Under each end of a robot carriage's deck there is an open bay between two beams. Chips must not be thrown in beneath the deck.

- The bay is 425 wide. Measured from its inner beam, a sensor strip takes up the space from 396 to 412, at the rear end only. Two M4 screws hold it to the deck's end, 404 from that beam, 5 and 14 below the deck's top. From 96 below the top it is folded in under the deck.
- Fork sensors for this strip stand on the floor, 22 high, from 399 to 413. Both ends of the deck pass over them.
- The bay's floor lies 136 below the deck's top. The carriage moves over it at up to 1 m/s.
- The deck's end face is 19 high and can be tapped 10 below its top.
- At the end of travel a polyurethane buffer, 25 across with an 11 hole in its face, meets the deck's end through this cover. It hits 115 from the inner beam and 11 below the top, with 5.5 kN.
- Coolant mist, chips, and in full view. 120 a year.

A flat sheet hung on the deck's end covers most of the bay. I make it 417 wide, from 4 to 421 beyond the inner beam, which leaves 4 to each beam. It is 130 high, so it passes 6 above the floor.

A sheet that stops 8 short of the strip doesn't keep the chips out: 37 stays open to the outer beam at the front, where there is no strip, and 13 beyond the strip at the rear. So mine runs on behind the strip, with two 4.5 holes for the strip's screws; at the front the deck's end closes these holes. The strip goes on over the sheet, 2 further out, and its M4 x 10 screws still reach 6 into the deck. The sheet's lower outer corner is cut away from 392 outward and up to 46 above the floor. This clears the sensors by 7 at their side and 24 above, and the strip's fold by 6. That low corner stays open for the sensors at both ends, as the strip covers only about a fifth of it at the rear, and some chips may still get in there.

The buffer's blow goes straight through the sheet into the deck's edge. The sheet is mostly just squeezed: 5.5 kN on roughly 320 mm² is 17 MPa, so 2 mm is plenty. It would crack or scrape a painted surface, though, and chips would do the rest. Bare 304 sheet has no coating to lose.

Two 5.5 holes, 300 apart and 10 below the top, take M5 screws into the deck. They are well to either side of the buffer, so it never meets a screw head. The corners are rounded by 6. Laser cutting finishes the part, with no fold or coating to follow.

The model, in FreeCAD:

```python
"""Long skirt. x counts from midway between the M5 screws, 196 beyond the inner beam; y = 0 is the deck's top."""

import FreeCAD as App
import Part
from FreeCAD import Vector

CLEAR = {3: 3.4, 4: 4.5, 5: 5.5, 6: 6.6, 8: 9.0, 10: 11.0, 16: 17.5, 20: 22.0}  # ISO 273, medium
EDGE_DROP = 10
SKIRT_T = 2
SKIRT_H, SKIRT_R = 130, 6
LONG_SKIRT_W, LONG_SKIRT_IN = 417, -192  # width; inner edge
LONG_SKIRT_OUT = LONG_SKIRT_IN + LONG_SKIRT_W
CORNER_W, CORNER_H = 29, 40  # cut away for the fork sensors and the strip's fold
LONG_SKIRT_HOLES = (-150, 150)  # M5
FLAG_X, FLAG_DROPS = 208, (5, 14)  # M4, for the sensor strip


def hanging_plate(outline, radius, holes):
    """A sheet that hangs below y = 0, with holes (x, y, diameter)."""
    points = [Vector(x, y, 0) for x, y in outline]
    blank = Part.Face(Part.makePolygon(points + points[:1])).extrude(Vector(0, 0, SKIRT_T))
    corners = [e for e in blank.Edges if e.BoundBox.ZLength > SKIRT_T / 2]
    blank = blank.makeFillet(radius, corners)
    for x, y, diameter in holes:
        blank = blank.cut(Part.makeCylinder(diameter / 2, SKIRT_T + 2, Vector(x, y, -1)))
    return blank


LONG_SKIRT_OUTLINE = [
    (LONG_SKIRT_IN, -SKIRT_H), (LONG_SKIRT_OUT - CORNER_W, -SKIRT_H), (LONG_SKIRT_OUT - CORNER_W, CORNER_H - SKIRT_H),
    (LONG_SKIRT_OUT, CORNER_H - SKIRT_H), (LONG_SKIRT_OUT, 0), (LONG_SKIRT_IN, 0),
]
LONG_SKIRT_CUTS = [(x, -EDGE_DROP, CLEAR[5]) for x in LONG_SKIRT_HOLES] + [(FLAG_X, -drop, CLEAR[4]) for drop in FLAG_DROPS]

result = hanging_plate(LONG_SKIRT_OUTLINE, SKIRT_R, LONG_SKIRT_CUTS)
Part.show(result)
```
